A toy drone's battery slides in under two spring contacts that carry its whole current. Design the contact. Datum: its screw hole, on the seat's upper face; the battery comes from behind and moves forward.

- 1.4 screw. The seat ends 2.4 behind the hole; beyond it the contact passes down between two ribs, 4.0 apart.
- Pad on the battery: 2.15 below the seat, from 9.9 to 14.9 behind the hole, at the bottom of a window 4.4 wide that is open at the battery's nose.
- Press on it with about 2 N, downward only, so that the battery isn't pushed out.
- 6 A at full throttle, 8 A briefly.
- A 1.3 mm lead is soldered on in front of the screw.
- Must survive daily battery changes; 400,000 a year.

Pressing from above calls for a leaf that slopes down to the pad and wipes along it. The strip is phosphor bronze, 0.3 mm thick and 3.6 wide, which both springs and conducts. It is pierced and bent in a progressive die, then plated with gold over nickel to keep the contact's resistance low.

From a knee at the seat's edge the leaf falls at 13° to a rounded heel, 12.1 mm behind the hole, near the pad's middle. From there a toe turns up and rides over the arriving battery. Towards the heel the leaf narrows to 2.4 mm, so it finds the 4.4 mm window with 1 mm to spare on each side.

The pad pushes the leaf up, off its seat, so it bends most at the edge of the screw's 2.7 mm head, 1.35 mm behind the hole. There 2 N gives 2 × 10.75 × 6 / (3.6 × 0.3²) = 398 MPa, within reach of spring-hard bronze. The shape is the one it has on the battery; free, it is bent 5° further down. A flat tab, 4 mm long, takes the lead.

The part in CadQuery (millimetres):

```python
"""Bay contact. A leaf spring about its screw hole, as it sits on the battery: down from its knee to its heel, then up into a toe that leads the battery in."""

import math
import cadquery as cq

THIN = 0.9
STOUT = 1.05
PLAY = 0.1
CLEAR_D = 1.6
SEAM = 27
CELL_T = 6.5
TAPE_T = 0.5
SWELL = 0.6
SLIDE_PLAY = 0.2
CASE_Z = SEAM + PLAY
TRAY_FLOOR = CASE_Z + THIN
CASE_ROOF = TRAY_FLOOR + TAPE_T + CELL_T + SWELL
CASE_TOP = CASE_ROOF + THIN
BAY_ROOF = CASE_TOP + SLIDE_PLAY
BAY_TOP = BAY_ROOF + STOUT
CONTACT_W = 3.6
STRIP = 0.3
TOE_W, TOE_TAPER, TOE_CORNER = 2.4, (8, 9.2), 0.5  # the leaf's narrow end, which finds the battery's window; from and to how far from the screw it tapers
LEAF_BEND = 13
LEAF_TOE = 53
LEAF_R = 0.9
LEAF_TOUCH = 0.04

LEAF_L = (BAY_TOP - CASE_ROOF + LEAF_TOUCH - (2 * LEAF_R + STRIP) * (1 - math.cos(math.radians(LEAF_BEND)))) / math.sin(math.radians(LEAF_BEND))
LEAF_FLANGE, LEAF_TAB, LEAF_TIP = 2.4, 4, 2.4

bend, toe = math.radians(LEAF_BEND), math.radians(LEAF_BEND - LEAF_TOE)


def up(a):
    return cq.Vector(-math.sin(a), math.cos(a))


knee = cq.Vector(-LEAF_FLANGE, -LEAF_R)
heel = knee + up(bend) * (2 * LEAF_R + STRIP) - cq.Vector(math.cos(bend), math.sin(bend)) * LEAF_L


def side(t):
    upper = [knee + up(a) * (LEAF_R + t) for a in (0, bend / 2, bend)]
    lower = [heel - up(a) * (LEAF_R + STRIP - t) for a in (bend, (bend + toe) / 2, toe)]
    tip = lower[2] - cq.Vector(math.cos(toe), math.sin(toe)) * LEAF_TIP
    return [(p.x, p.y) for p in (*upper, *lower, tip)]


under, over = side(0), side(STRIP)
leaf = (
    cq.Workplane("YZ")
    .moveTo(LEAF_TAB, 0)
    .lineTo(*under[0])
    .threePointArc(under[1], under[2])
    .lineTo(*under[3])
    .threePointArc(under[4], under[5])
    .lineTo(*under[6])
    .lineTo(*over[6])
    .lineTo(*over[5])
    .threePointArc(over[4], over[3])
    .lineTo(*over[2])
    .threePointArc(over[1], over[0])
    .lineTo(LEAF_TAB, STRIP)
    .close()
    .extrude(CONTACT_W / 2, both=True)
)

edge = [(CONTACT_W / 2, LEAF_TAB), (CONTACT_W / 2, -TOE_TAPER[0]), (TOE_W / 2, -TOE_TAPER[1]), (TOE_W / 2, heel.x - 2 * LEAF_TIP)]
plan = (
    cq.Workplane("XY")
    .polyline([(-x, y) for x, y in edge] + edge[::-1])
    .close()
    .extrude(LEAF_L, both=True)
    .edges("|Z")
    .edges(cq.selectors.BoxSelector((-CONTACT_W, -TOE_TAPER[1] - 1, -2 * LEAF_L), (CONTACT_W, -TOE_TAPER[0] + 1, 2 * LEAF_L)))
    .fillet(TOE_CORNER)
)

hole = cq.Workplane("XY").circle(CLEAR_D / 2).extrude(STRIP)

result = leaf.intersect(plan).cut(hole)
```
